Under the cooking belt of a pancake machine, this bar stands on the flat floor of a removable steel crumb tray and holds a rubber wiper against the belt's underside. The rubber is 230 mm long and has a slot 0.8 mm wide and 4.5 mm deep, whose bottom must lie 7.7 mm above the tray's floor, and the belt passes 10.5 mm above that floor, moving left. The belt slips on its drum at 18 N, so the wiper's drag cannot exceed that; crumbs, grease and washing are daily, the tray is 260 mm wide across the belt, and 1,000 bars are needed a year.

An angle folded from 1 mm stainless 304 gives both a foot to weld to the tray and an edge for the rubber. It is laser cut and bent once.

The upright ends 7.7 mm above the floor, as the rubber requires. Its 1 mm thickness is 0.2 mm more than the slot, so the rubber grips without glue and can be pulled off. The bar is 232 mm long and supports the whole wiper.

The foot is 12.5 mm long and points left, the way the belt drags, so drag presses it onto the tray. At worst, 18 N acts about 9.5 mm above the bend. That gives 18 × 9.5 / (232 × 1² / 6) = 4.4 MPa, so thickness is set by the rubber's grip and not by strength.

The model, in CadQuery:

```python
"""Wiper bar, placed as in the machine: x runs right, y back and z up. The tray's floor lies at z = DECK + TS = 114.8, and the belt's middle at y = MID."""

import cadquery as cq

TS = 0.8
T = 1.0
MID = 166
DECK = 114
WIPER_X, WIPER_Z, WIPER_L = 118, 122.5, 230

# The section of folded sheet, in x and z; a positive extrusion comes forward.
part = (
    cq.Workplane("XZ", origin=(0, MID + WIPER_L / 2 + 1, 0))
    .moveTo(WIPER_X - 12, DECK + TS)
    .lineTo(WIPER_X + T / 2 - 2 * T, DECK + TS)
    .tangentArcPoint((2 * T, 2 * T), relative=True)
    .lineTo(WIPER_X + T / 2, WIPER_Z)
    .lineTo(WIPER_X - T / 2, WIPER_Z)
    .lineTo(WIPER_X - T / 2, DECK + TS + 2 * T)
    .tangentArcPoint((-T, -T), relative=True)
    .lineTo(WIPER_X - 12, DECK + TS + T)
    .close()
    .extrude(WIPER_L + 2)
)

result = part
```
